Behind the thick upright bulkhead of a crane's wrist, a valve block and a sheet guard need a level support. Measure backward from the bulkhead's rear face and sideways from the centre. The valve block hangs underneath, on four M10 screws at 145 and 355 mm, 60 mm to each side; it weighs 14 kg. The guard lies on top, on four M10 bolts at 120 and 385 mm, 120 mm to each side; it weighs about 22 kg. Two M20 screws that hold the wrist to the boom go up past this support from below. They stand 17 mm behind the bulkhead and 36 mm to each side, with heads 30 mm across. The wrist gets knocked, so allow ten times the weight. Four are needed a year, for wet, gritty duty.

The support is a cantilever off the bulkhead, and all its bolts are vertical, so a flat plate welded on by one edge does it. It is 415 long and 300 wide, which leaves 30 mm beyond the outermost holes.

The two M20 screws need a way through right at the root. A notch 150 wide and 55 deep in the front edge lets both heads and a key pass, with 20 mm radii in its corners.

That leaves 150 mm of welded width. The plate itself weighs 18 kg, which makes 54 kg with valve block and guard. Ten times 54 kg at about 250 mm gives 1.3 kNm. On 150 × 20 mm this is 130 MPa, well within S355.

20 mm is also what the threads want. All eight holes are tapped M10, four used from above and four from below, so there are no nuts. The plate is profile-cut and painted with the wrist.

The part in build123d (millimetres):

```python
"""Tail shelf. The bulkhead's rear face is at x = -170, and backward is -x; z = 0 is the middle of the plate's thickness."""

from functools import cache
from math import atan2, copysign, cos, degrees, dist, radians, sin
from build123d import *

BULKHEAD_X = (-170, -70)
MOTOR_GUARD_SCREWS = [(x, y) for x in (-555, -290) for y in (-120, 120)]
MANIFOLD_SCREWS = [(x, y) for x in (-525, -315) for y in (-60, 60)]


def both(size):
    return (-size, size)


def polar(radius, angle, about=(0, 0)):
    return (about[0] + radius * cos(radians(angle)), about[1] + radius * sin(radians(angle)))


def slope(a, b):
    return degrees(atan2(b[1] - a[1], b[0] - a[0]))


def traced(stations):
    """A face through stations, each a point or the three points of an arc, joined by lines."""
    with BuildSketch() as sketch:
        with BuildLine():
            for here, after in zip(stations, stations[1:] + stations[:1]):
                if len(here) == 3:
                    ThreePointArc(*here)
                if dist(here[-1], after[0]) > 1e-6:
                    Line(here[-1], after[0])
        make_face()
    return sketch.sketch


def rounded_corner(before, corner, after, shift=0):
    """The arc that rounds a corner (x, y, radius), moved to the left by shift."""
    into, out = slope(before, corner), slope(corner, after)
    turn = (out - into + 180) % 360 - 180
    hand = copysign(1, turn)
    centre = polar(corner[2] / cos(radians(turn / 2)), into + turn / 2 + 90 * hand, corner)
    return [polar(corner[2] - hand * shift, into - 90 * hand + turn * k / 2, centre) for k in range(3)]


def outline(*corners):
    """A polygon through corners (x, y), or (x, y, radius) where they are rounded."""
    return traced([rounded_corner(corners[k - 1], c, corners[(k + 1) % len(corners)]) if len(c) == 3 else [c] for k, c in enumerate(corners)])


def panel(xs, ys, radius=0):
    corners = [(xs[0], ys[0]), (xs[1], ys[0]), (xs[1], ys[1]), (xs[0], ys[1])]
    return outline(*[(*c, radius) if radius else c for c in corners])


def plate(sketch, thickness, mode=Mode.ADD):
    extrude(sketch, thickness / 2, both=True, mode=mode)


def window(sketch):
    plate(sketch, 2000, Mode.SUBTRACT)


def drill(diameter, *points):
    with Locations(*points):
        Hole(diameter / 2)


@cache
def make_tail_shelf():
    # Carries the wrist's valves and the motor guard
    with BuildPart() as part:
        plate(panel((-585, BULKHEAD_X[0]), both(150)), 20)
        window(panel((-225, BULKHEAD_X[0] + 30), both(75), 20))
        drill(10, *MOTOR_GUARD_SCREWS, *MANIFOLD_SCREWS)
    return part.part


result = make_tail_shelf()
```
